Please design the upright plate in each leg of our tracked machine's frame. It joins the central cross frame to a track beam. We need 80 a year.

Measure from the slew axis, and heights from the ground. The leg's outer line starts at the cross frame's corner, 520 along and 400 to the side. It ends on the beam's vertical inner wall, 760 along and 920 to the side. That wall is straight up to 511; a rounded corner of radius 34 then leads to the beam's flat top at 545. Below is a floor plate, 20 thick, its top at 370. Above is a bent top plate, 15 thick: its underside is level at 685 until 500 to the side, then falls by 0.301 per mm to 558 at the beam. That bend has an inside radius of 45.

Worst case, the whole 18 t machine leans on one track. Each leg then takes 88 kN upward at the track's middle, 1,100 to the side. Mud and wet are normal.

The floor and top plates are the leg's flanges, so this piece is their web and mainly carries shear. A flat S355 plate, laser-cut and welded all round, does that.

It is 15 mm thick and 606 long, 315 high at the cross frame and 188 at the beam's wall. Shear is worst at the low end, where only 141 of the 188 meets the beam's straight wall: 88,000 N / (141 × 15) = 42 MPa. S355 yields in shear at about 205 MPa. The root's moment, 88 kN × 0.7 m = 62 kN·m, goes into the flanges, which lie furthest apart there.

The upper edge follows the top plate, with its knee 103 from the root. I round the knee to 60, more than the bend's 45, so that the web can't hold the top plate off.

Both ends are cut square although the leg meets the beam at a slant. I shorten the plate by 7 mm so that its inner corner just touches the wall; the weld fills the wedge on the outer face. One flat shape serves all four legs.

An end that stops at the wall can't be welded all round: its top 47 mm stand above the straight wall, and the gap at the beam's rounded corner lets mud and wet into the leg. So this end runs on 40 mm over the beam, under the top plate: from 511 up its lower edge is hollowed to a radius of 34, then lies level at 545 out to a tip 3 mm high. This nose is welded to the beam before the top plate goes on. A bead beyond the tip, ground to the top plate's slope, fills the last 10 mm.

CAD program (build123d, mm):

```python
"""Leg web."""

import functools
import math
from build123d import *

S355 = "structural steel S355"
TRACK_GREY = "#34373b paint"
GAUGE = 2200
BEAM_HALF = 180
BEAM_Z = (260, 545)
BEAM_WALL = 10
BEAM_BEND = 24
LEG_NOSE = 40  # how far the web runs on over the beam
FRAME_FLOOR, FRAME_TOP, FRAME_T, FRAME_WAIST, FRAME_KNEE, FRAME_REACH = 350, 700, 15, (520, 400), 500, 760


def chained(turns):
    """A face through corners, each one point or the three points of an arc."""
    edges = [Edge.make_three_point_arc(*t) for t in turns if len(t) == 3]
    edges += [Edge.make_line(a[-1], b[0]) for a, b in zip(turns, turns[1:] + turns[:1]) if (a[-1] - b[0]).length > 1e-6]
    return Face(Wire(edges))


def rounded(*corners):
    """An outline through corners (x, y), or (x, y, radius) where they are rounded."""
    points, turns = [Vector(*c[:2]) for c in corners], []
    for k, (corner, p) in enumerate(zip(corners, points)):
        a, b = (points[k - 1] - p).normalized(), (points[(k + 1) % len(points)] - p).normalized()
        half = math.radians(a.get_angle(b)) / 2
        r = corner[2] if len(corner) > 2 else 0
        turns.append([p + a * (r / math.tan(half)), p + (a + b).normalized() * (r / math.sin(half) - r), p + b * (r / math.tan(half))] if r else [p])
    return chained(turns)


def holes(points, d):
    """Round holes in the sketch that is open."""
    with Locations(*points):
        Circle(d / 2, mode=Mode.SUBTRACT)


def cut_plate(face, t, *drilled, windows=()):
    """A flat piece: its outline, less round holes (points, diameter) and windows."""
    with BuildPart() as part:
        with BuildSketch():
            add(face)
            for points, d in drilled:
                holes(points, d)
            for window in windows:
                add(window, mode=Mode.SUBTRACT)
        extrude(amount=t)
    return part.part


PIECES = {}


def listed(entry):
    """Enters a piece in the parts list under its function's name, and builds it once."""
    def register(function):
        folder = function.__name__.removeprefix("make_")
        name = folder.replace("_", " ").capitalize()
        PIECES[name] = entry if "bought" in entry else {"folder": folder, **entry}

        @functools.cache
        @functools.wraps(function)
        def build():
            part = function()
            part.label = name
            return part
        return build
    return register


def made(material, finish, **more):
    return listed({"material": material, "finish": finish, **more})


BEAM_INNER = GAUGE / 2 - BEAM_HALF
LEG_RUN = Vector(FRAME_REACH - FRAME_WAIST[0], BEAM_INNER - FRAME_WAIST[1])
LEG_SLOPE = (FRAME_TOP - FRAME_T - BEAM_Z[1]) / (BEAM_INNER + 45 - FRAME_KNEE)


def frame_roof(y):
    """Height of the underside of the frame's top plate."""
    return FRAME_TOP - FRAME_T - LEG_SLOPE * max(y - FRAME_KNEE, 0)


@made(S355, TRACK_GREY)
def make_leg_web():
    """Runs from a corner of the frame's waist to a beam, its outer face on that line.

    Drawn flat: x runs along the leg from its root at that corner, y is the height above the ground, and z the thickness.
    """
    lean, length = LEG_RUN.Y / LEG_RUN.length, LEG_RUN.length - FRAME_T * LEG_RUN.X / LEG_RUN.Y
    shift = FRAME_WAIST[1] + FRAME_T * LEG_RUN.X / LEG_RUN.length
    tip = length + LEG_NOSE
    nose = [(length, BEAM_Z[1], BEAM_BEND + BEAM_WALL), (tip, BEAM_Z[1]), (tip, frame_roof(shift + tip * lean))]  # over the beam's rounded corner, under the top plate
    corners = [(0, FRAME_FLOOR + 20), (length, FRAME_FLOOR + 20), *nose, ((FRAME_KNEE - shift) / lean, frame_roof(0), 60), (0, frame_roof(0))]
    return cut_plate(rounded(*corners), FRAME_T)


result = make_leg_web()
```
